- Closes the service opening of a robot's elbow housing and gives off the heat of motor and electronics. Heights are along the joint's axis, x toward the arm's branch.
- Opening: tilted 8°, at 84 mm on the axis, rising toward the branch. Its rim is 180 mm wide, round toward the branch and drawn out by 28 mm behind; wall 4.5 mm. A 1 mm gasket lies on it.
- Four M4 threads, 9.5 mm deep, at x = 58 and −86, y = ±58. Their Ø14 bosses end level with the rim and stand into the opening.
- Motor's heat conductor: 16 × 36 mm, centred at x = −66, top at 121.5 mm.
- Electronics' heat conductor: 40 × 18 mm, centred at x = 6, y = 39.5, top at 110.5 mm.
- Each has a soft pad on top, to be pressed to 3.5 mm.
- No sharp edges: people work beside it. Hall air, no fan.
- 800 a year, half of them on a twin housing without a motor; tooling must stay modest.

The pads set the inner heights: 125 mm over the motor's conductor and 114 over the electronics'. I use that difference. With the outer face at 129 mm, the roof is 4 mm thick at the first place and 15 at the second, and the thick part takes the cooling grooves.

Seven grooves, 5 mm wide and 11 deep at 10 mm pitch, leave 5 mm fins and 4 mm under them. They run out through the rim, so air passes and water drains.

I sand cast it in A356: a pattern pays at 800 a year, and the sides have 1.2° of draft. Grooves and rim are milled, since thin fins cast badly in sand.

A land 3.5 mm high guides the cap into the opening, with 1 mm of play all round, and is cut away over the screw bosses. The screws place the cap: their 4.5 mm holes leave them 0.25 mm each way. The M4 heads sit in Ø8 counterbores, and 20 mm screws get 8 mm of thread. The rim is rounded to 13 mm, and a 25° facet takes off the corner above the branch. Milling leaves the edges of the grooves and counterbores sharp, down to about 40° where the counterbores break through the rounded rim, and hands can reach them. So every outside edge is then filed and brushed by hand to a radius of 0.5 mm, and checked with a radius gauge. The grooves alone have some 2.5 m of edge, but this needs no tooling. The thinnest web, 1.5 mm between the last groove and a counterbore, has room for both its radii. The program leaves these radii out; a note on the drawing calls for them.

CAD program (build123d, mm):

```python
"""Elbow cap."""

import math
from functools import cache
from build123d import *

SPLIT_GAP = 1  # running gap between two housings
JOINT_SIZES = dict(
    name=("Large", "Elbow", "Wrist"),
    # Housing
    radius=(106, 90, 57),
    bulge=(26, 28, 18),  # the side away from the branch is drawn out by this much
    front=(108, 101, 82),  # branch axis to the output end
    step=(75, 62, 58),  # branch axis to the end of the bulge
    rear=(149, 129, 95),  # branch axis to the cap's face
    branch=(122, 118, 69),  # joint axis to the branch's end
    branch_radius=(104, 86, 55),
    rounding=(14, 13, 7),  # of the cap's rim and the bulge's end
    blend=(3, 4, 3),  # between branch and barrel
    wall=(5, 4.5, 4),
    mouth=(101, 84, 55),  # height of the oblique opening on the axis
    bulkhead=(14, 12, 9),  # takes the reducer's screws
    # Cap
    cap_wall=(4.5, 4, 4),
    facet=(70, 58, 38),  # the face slopes away from here on
    first_groove=(-12, -10, -6),
    groove_pitch=(12, 10, 6.5),
    groove_width=(6, 5, 3),
    groove_depth=(13, 11, 6),
    cap_screw=((4, 20), (4, 20), (3, 16)),
    cap_screw_inset=(8.5, 8, 6),
    boss_radius=(7, 7, 5),
    boss_depth=(16, 16, 13),  # its tapped hole is blind
    spacer=(8, 8, 6),  # washers in the gasket, on which the cap's screws draw up
    spigot_radius=(95, 78, 49.5),
    spigot_wall=(8, 8, 7),
    play=(0.08, 0.08, 0.06),  # of a spigot or a motor case in its bore, taken off the shaft
    band_width=(15, 14, 11),
    band_thickness=(1.5, 1.5, 1),
    split_screw=((5, 16), (5, 16), (4, 12)),
    split_screws=(24, 16, 8),
    split_row=(8, 7, 5.5),  # from the split to its screws
    dowel=((6, 16), (5, 16), (4, 12)),
    # Output hub, its lip seal, and the cable tube with the bearing at its free end
    hub_floor=(8, 7, 6),  # above the split
    hub_drop=(5, 3, 0),  # the floor goes on below the split
    seal=((190, 200, 5), (162, 172, 5), (97, 105, 4)),
    tube=((46, 2), (36, 2), (19, 1.5)),
    tube_bearing=((45, 55, 6), (35, 44, 5), (18, 24, 4)),
    nut_diameter=(50, 39, 21),
    nut_pitch=(0.75, 0.75, 0.5),
    # Hollow strain wave units 45, 40 and 20
    gear_flange=((195, 16), (170, 14), (95, 8)),
    gear_circle=(180, 158, 84),
    gear_screws=(18, 12, 12),
    gear_screw=((6, 35), (6, 30), (3, 20)),
    gear_body=((160, 44), (140, 40), (74, 25.5)),  # diameter, depth behind the flange
    gear_output=((134, 32), (118, 30), (62, 19)),  # diameter, height in front of the seat
    output_circle=(100, 88, 46),
    output_screw=((8, 25), (6, 20), (4, 12)),
    gear_input=((70, 8), (64, 8), (34, 6)),  # diameter, length behind the body
    gear_shaft=((62, 52), (55, 46), (26, 21)),  # outside, bore
    input_circle=(61, 55, 27.5),
    input_screw=((4, 10), (4, 10), (3, 8)),
    # Frameless motors; the wrist's is ordered 2 wider in the bore, to pass the bearing's seat
    stator=((150, 116, 25), (115, 87, 25), (70, 52, 18)),  # outside, bore, stack
    winding=((7.5, 3), (6.5, 2.8), (5, 2)),  # height of the end turns, bare rim round them
    slots=(36, 24, 18),
    poles=(42, 28, 20),
    rotor_bore=(98, 72, 42),
    # Motor case, rotor shaft and its rear bearing
    case_pilot=(168, 146, 79),
    case_diameter=(157, 121, 76),
    case_flange=(5, 4, 4),
    lead_slot=((22, 58), (22, 46), (15, 27.5)),  # width and inner radius: it passes the motor's lugs or plug, and the leads lie in it
    shaft_bore=(71, 63, 34),
    shaft_web=(5, 5, 4),
    bearing=((80, 100, 10), (70, 85, 7), (40, 50, 6)),
    balls=((5, 33), (3.5, 40), (2.5, 32)),
    brake_seat=((79, 76), (69, 67), (39.5, 37.6)),  # diameter, across the flats
    ring_seat=(75, 66, 37),
    # Brake, encoder and driver
    brake=((140, 24), (112, 20), (70, 16)),
    brake_circle=(128, 102, 62),
    brake_screw=((5, 35), (4, 30), (3, 25)),
    motor_ring=(88, 80, 48),
    output_ring=(64, 54, 32),
    post_circle=(100, 100, 60),
    board=((140, 112, 36), (140, 112, 36), (90, 70, 20)),  # diameter, across the flats, cable hole
    grommet=(30, 30, 16),  # its bore
    # Heat block, bedded on the motor case in thermal compound
    block_thickness=(20, 16, 12),
    block_hollow=(3, 2.5, 1.5),  # depth of the seat for the motor case
    block_width=(44, 36, 20),
    block_foot=((76, 22), (64, 22), (42, 14)),
    block_fillet=(5.5, 5.5, 3.5),
    block_span=(63, 55, 33),  # between its screws
    block_screw=((4, 30), (4, 30), (3, 20)),
    # Cables: diameters of the harness that comes to the joint and of the cores, and its distance from the axis
    harness=(9, 8, 6),
    drive_core=(2.6, 2.1, 1.6),  # 2.5, 1.5 and 0.75 mm2
    phase_core=(4, 4, 2.1),  # 6, 6 and 1.5 mm2
    lane=(5.5, 5, 4.5),
    tie_height=(38, 34, 27),  # of the harness over the driver: its cores rise from the plug's top and bend once, into the tie
)
MOUTH_ANGLE = 8
FACET_ANGLE = 25
GROOVES = 7
CAP_DRAFT = 1.2
GASKET = 1
LAND_HEIGHT, LAND_WIDTH, LAND_PLAY, LAND_TAPER = 3.5, 3, 1, 1  # the cap's land in the housing's mouth
PAD_FITTED = 3.5
HUB_PILOT = 2
INPUT_SCREWS, OUTPUT_SCREWS = 6, 12
BRAKE_PILOT = 1.5
BRAKE_PLAY = 0.1  # taken off the rotor shaft, so that the brake disc's steel hub slides on it when warm too
SPRING_ROOM, SPRING_LIP = 1.5, 2.5  # behind the rotor's bearing
RING_LIFT = 0.7
LOWER_POST, UPPER_POST = (8, 6), (10, 8)  # height and stud
CARRIER = 2.5
CARRIER_FLOAT = 0.5
BOARD_THICKNESS = 1.6
BOARD_HOLE = 3.2
PLUGS = {"Power plug": (12.2, 12, 24, 2, 2, 5.7), "Signal plug": (9.6, 7.4, 17.5, 2, 2, 3), "Wrist plug": (15.6, 7.4, 17.5, 2, 4, 3),
         "Wrist motor plug": (12.6, 5.4, 18, 1, 3, 3.5), "Tool lead plug": (9.6, 7.4, 17.5, 2, 2, 3), "Brake plug": (6, 4.5, 9, 1, 2, 2),
         "Encoder plug": (12, 3.5, 8, 1, 7, 1.5), "Thermistor plug": (4.5, 3.5, 8, 1, 2, 1.5)}
PIN_HOLES = {"Power plug": 1.8, "Wrist motor plug": 1.9}
POWER_PEG = (-5.6, -5.3)
TERMINAL_Y = 57
TERMINAL_PITCH = 18
TERMINAL_PINS, TERMINAL_PIN_HOLE = 8.87, 1.85  # side of the square of its nine pins
LARGE_SOCKETS = dict(
    shaft=("Power plug", 0, -52, 90), shaft_signal=("Signal plug", 13, -52, 90),
    branch=("Power plug", 34, -11, 0), branch_signal=("Signal plug", 33, -24, 0),
    brake=("Brake plug", -46, -16, 270), encoder=("Encoder plug", -44, 14, 90), thermistor=("Thermistor plug", -47, 41, 110))
ELBOW_SOCKETS = {name: socket for name, socket in LARGE_SOCKETS.items() if name != "shaft_signal"} | dict(shaft=("Wrist plug", 0, -47, 90))
WRIST_SOCKETS = dict(
    shaft=("Wrist plug", 0, -34, 90), branch=("Wrist plug", 17, -8, 0), motor=("Wrist motor plug", 0, 37, 270),
    brake=("Brake plug", -28, -9, 270), encoder=("Encoder plug", -27, 3, 90), thermistor=("Thermistor plug", -21.5, 31.5, 135))
TOOL_SOCKETS = WRIST_SOCKETS | dict(shaft=("Tool lead plug", *WRIST_SOCKETS["shaft"][1:]))
LARGE_TIES = dict(shaft=("Large", 0, -35.5, 90), branch=("Large", 48.5, -11, 0))
ELBOW_TIES = dict(shaft=("Wrist", *LARGE_TIES["shaft"][1:]), branch=("Elbow", *LARGE_TIES["branch"][1:]))
WRIST_TIES = dict(shaft=("Wrist", 0, -24, 90), branch=("Wrist", 25.5, -8, 0))
DRIVERS = {"Large driver": (LARGE_SOCKETS, LARGE_TIES), "Elbow driver": (ELBOW_SOCKETS, ELBOW_TIES),
           "Wrist driver": (WRIST_SOCKETS, WRIST_TIES), "Tool driver": (TOOL_SOCKETS, WRIST_TIES)}
METRIC = {3: (5.5, 3, 2.5, 0.5, 3.4), 4: (7, 4, 3, 0.7, 4.5), 5: (8.5, 5, 4, 0.8, 5.5), 6: (10, 6, 5, 1, 6.6),
          8: (13, 8, 6, 1.25, 9), 12: (18, 12, 10, 1.75, 13.5)}
UP = (Align.CENTER, Align.CENTER, Align.MIN)
DOWN = (Align.CENTER, Align.CENTER, Align.MAX)


def tan(degrees):
    return math.tan(math.radians(degrees))


def polar(radius, degrees):
    return radius * math.cos(math.radians(degrees)), radius * math.sin(math.radians(degrees))


def circle_of(diameter, count, start=0):
    """Points spaced evenly round a bolt circle."""
    return [polar(diameter / 2, start + 360 * k / count) for k in range(count)]


def clearance(d):
    return METRIC[d][4]


def counterbore(d):
    return METRIC[d][0] + 1


def pins(plug):
    """Where a plug's pins lie about its middle; its rows follow each other along x."""
    rows, columns, spacing = PLUGS[plug][3:]
    return [((row - (rows - 1) / 2) * spacing, (column - (columns - 1) / 2) * spacing) for column in range(columns) for row in range(rows)]


class Joint:
    """One column of JOINT_SIZES, and the heights along the joint's axis that follow from it."""

    def __init__(self, column, driver):
        vars(self).update({key: row[column] for key, row in JOINT_SIZES.items()}, driver=driver)
        self.sockets, self.tie_sizes = DRIVERS[driver]
        self.split_z = -self.front - SPLIT_GAP
        self.gear_z = self.split_z + self.hub_floor + self.gear_output[1]
        self.seat_z = self.gear_z + self.case_flange
        self.floor_z = self.seat_z + self.bulkhead
        self.input_z = self.gear_z + self.gear_body[1] + self.gear_input[1]
        self.stack_z = self.input_z + 3
        self.bearing_z = self.stack_z + self.stator[2] + self.winding[0] + 2.5
        self.case_z = self.bearing_z + self.bearing[2] + SPRING_ROOM + SPRING_LIP
        self.brake_z = self.case_z - BRAKE_PILOT
        self.flats_z = self.brake_z  # the rotor shaft's flats run on under the brake disc's hub, so the disc floats
        self.across_flats = self.brake_seat[1] - BRAKE_PLAY
        self.post_z = self.brake_z + self.brake[1]
        self.ring_z = self.post_z + RING_LIFT
        self.reader_z = self.post_z + LOWER_POST[0]
        self.carrier_z = self.reader_z + BOARD_THICKNESS
        self.tube_bearing_z = self.carrier_z + CARRIER_FLOAT
        self.nut_z = self.tube_bearing_z + self.tube_bearing[2]
        self.board_z = self.carrier_z + CARRIER + UPPER_POST[0]
        self.parts_z = self.board_z + BOARD_THICKNESS
        self.slab_z = self.rear - self.groove_depth - self.cap_wall  # under the cap's grooves
        self.sink_height = self.slab_z - PAD_FITTED - self.parts_z
        self.shelf_z = self.case_z - self.block_foot[1]
        self.lead_z = self.stack_z + self.stator[2] + self.winding[0]
        self.block_x = self.block_hollow - self.case_diameter / 2  # the heat block's inner face
        self.block_height = self.rear - self.cap_wall - PAD_FITTED - self.shelf_z
        self.ball_circle = (self.bearing[0] + self.bearing[1]) / 2
        self.skirt_radius = self.seal[1] / 2 - 0.5
        self.seal_z = self.split_z + self.hub_floor + HUB_PILOT - 1  # the shoulder that the seal is pressed against
        self.reader_radius = self.post_circle / 2 + 4
        self.band_radius = self.branch_radius - self.band_thickness
        self.socket_depth = self.band_width + 0.5
        self.slot_depth = self.split_row + self.dowel[0] / 2 + 0.5
        self.cap_thread = 2 * self.cap_screw[0] + 1.5
        self.land_radius = self.radius - self.wall - LAND_PLAY
        self.mouth_plane = Plane((0, 0, self.mouth), (1, 0, tan(MOUTH_ANGLE)), (-tan(MOUTH_ANGLE), 0, 1))
        self.rim_plane = self.mouth_plane.offset(GASKET)
        self.branch_plane = Plane((self.branch, 0, 0), (0, 0, 1), (1, 0, 0))
        self.neck_plane = Plane((0, 0, -self.front), (1, 0, 0), (0, 0, -1))
        x, y = polar(self.radius - self.cap_screw_inset, 45)
        self.cap_holes = [(x, y), (-x - self.bulge, y), (-x - self.bulge, -y), (x, -y)]
        self.gear_holes = circle_of(self.gear_circle, self.gear_screws)
        self.output_holes = circle_of(self.output_circle, OUTPUT_SCREWS)
        self.output_thread = self.output_screw[1] - self.hub_floor - self.hub_drop + 2
        self.input_holes = circle_of(self.input_circle, INPUT_SCREWS)
        self.brake_holes = circle_of(self.brake_circle, 4)
        self.post_holes = circle_of(self.post_circle, 4, 45)
        self.block_holes = [(self.block_x - self.block_thickness / 2, side * self.block_span / 2) for side in (1, -1)]
        self.ties = {name: Pos(x, y) * Rot(0, 0, angle) for name, (_, x, y, angle) in self.tie_sizes.items()}
        self.terminals = [] if "motor" in self.sockets else [(k * TERMINAL_PITCH, TERMINAL_Y) for k in (-1, 0, 1)]
        self.groove_places = [self.first_groove + k * self.groove_pitch for k in range(GROOVES)]

    def mouth_z(self, x):
        return self.mouth + x * tan(MOUTH_ANGLE)

    def cap_seat_z(self, x):
        """Height of the face under a cap screw's head."""
        return self.mouth_z(x) + self.cap_screw[1] - 2 * self.cap_screw[0]

    def on_mouth(self, x, y):
        """Where a line parallel to the axis meets the oblique plane, in that plane."""
        return x * math.hypot(1, tan(MOUTH_ANGLE)), y

    def radial(self, degrees, radius):
        """A place on a split's ring of screws, looking outward."""
        return Rot(0, 0, degrees) * Pos(radius, 0, -self.split_row) * Rot(0, 90, 0)

    def split_holes(self, radius):
        return [self.radial((k + 0.5) * 360 / self.split_screws, radius) for k in range(self.split_screws)]

    def dowel_hole(self, radius):
        return self.radial(90, radius)


ELBOW = Joint(1, "Elbow driver")


def oval(j, radius, plane=Plane.XY):
    """The housing's outline at that radius; on an oblique plane it is longer."""
    stretch = 1 / abs(plane.z_dir.Z)
    with BuildSketch(plane) as sketch:
        with Locations((-j.bulge * stretch / 2, 0)):
            SlotOverall((2 * radius + j.bulge) * stretch, 2 * radius)
    return sketch.sketch


@cache
def cap_dome(j, inset, low):
    """The cap's body from the height low up, that far under the skin: drafted sides, a flat face, a facet and a rounded rim."""
    top, radius = j.rear - inset, j.radius - inset + (j.mouth - low) * tan(CAP_DRAFT)
    crease = j.facet - inset * tan(FACET_ANGLE / 2)
    with BuildPart() as dome:
        extrude(oval(j, radius, Plane.XY.offset(low)), top - low, taper=CAP_DRAFT)
        split(bisect_by=Plane((crease, 0, top), z_dir=(tan(FACET_ANGLE), 0, 1)), keep=Keep.BOTTOM)
        fillet(dome.edges().filter_by(Axis.Y), 2 * j.rounding - inset)
        sides = [face for face in dome.faces() if abs(face.normal_at().Z) < 0.1]
        fillet([edge for face in sides for edge in face.edges() if min(v.Z for v in edge.vertices()) > low + 1], j.rounding - inset)
    return dome.part


@cache
def cap_core(j, low):
    """The room inside a cap, from the height low up."""
    with BuildPart() as room:
        add(cap_dome(j, j.cap_wall, low))
        with Locations((j.first_groove - j.groove_width / 2 - j.cap_wall, 0, j.slab_z)):  # floor of the grooves
            Box(2 * j.radius, 2 * j.radius, j.rear, align=(Align.MIN, Align.CENTER, Align.MIN), mode=Mode.SUBTRACT)
        collar = j.rim_plane.offset(j.cap_wall)  # the wall is thicker where it carries the land
        extrude(oval(j, j.radius + 5, collar) - oval(j, j.land_radius - LAND_WIDTH, collar), j.rear, dir=-collar.z_dir, mode=Mode.SUBTRACT)
        with Locations(*j.cap_holes):
            Cylinder(j.boss_radius, j.rear, align=UP, mode=Mode.SUBTRACT)
    return room.part


def land_reliefs(j):
    """The land is cut away over the housing's screw bosses."""
    with BuildSketch(j.rim_plane) as sketch:
        with Locations(*[j.on_mouth(x, y) for x, y in j.cap_holes]):
            Circle(j.boss_radius + 2)
    return sketch.sketch


def driver(j):
    with BuildPart() as part:
        with BuildSketch():
            Circle(j.board[0] / 2)
            Rectangle(j.board[1], j.board[0] + 1, mode=Mode.INTERSECT)
            Circle(j.board[2] / 2, mode=Mode.SUBTRACT)
            with Locations(*j.post_holes, *j.ties.values()):
                Circle(BOARD_HOLE / 2, mode=Mode.SUBTRACT)
            for plug, x, y, angle in j.sockets.values():
                if plug in PIN_HOLES:
                    with Locations(Pos(x, y) * Rot(0, 0, angle)):
                        with Locations(*pins(plug), *[POWER_PEG] * (plug == "Power plug")):
                            Circle(PIN_HOLES[plug] / 2, mode=Mode.SUBTRACT)
            for terminal in j.terminals:
                with Locations(terminal):
                    with GridLocations(TERMINAL_PINS / 2, TERMINAL_PINS / 2, 3, 3):
                        Circle(TERMINAL_PIN_HOLE / 2, mode=Mode.SUBTRACT)
        extrude(amount=BOARD_THICKNESS)
    return part.part


j = ELBOW

low = j.mouth_z(-j.radius - j.bulge) - 2 * LAND_HEIGHT
with BuildPart() as land:
    extrude(oval(j, j.land_radius, j.rim_plane), -LAND_HEIGHT)
    chamfer(land.faces().sort_by(Axis((0, 0, 0), j.rim_plane.z_dir))[0].edges(), LAND_TAPER)
    extrude(land_reliefs(j), -LAND_HEIGHT, mode=Mode.SUBTRACT)
with BuildPart() as part:
    add(cap_dome(j, 0, low))
    split(bisect_by=j.rim_plane, keep=Keep.TOP)
    add(land.part)
    add(cap_core(j, low), mode=Mode.SUBTRACT)
    with Locations(*[(x, 0, j.rear - j.groove_depth) for x in j.groove_places]):
        Box(j.groove_width, 3 * j.radius, j.groove_depth + 1, align=UP, mode=Mode.SUBTRACT)
    with Locations(*[(x, y, j.cap_seat_z(x)) for x, y in j.cap_holes]):
        Cylinder(counterbore(j.cap_screw[0]) / 2, j.rear, align=UP, mode=Mode.SUBTRACT)
        Cylinder(clearance(j.cap_screw[0]) / 2, j.cap_screw[1], align=DOWN, mode=Mode.SUBTRACT)

# The radius of 0.5 on every outside edge is made by hand after milling, and isn't drawn
result = part.part
```
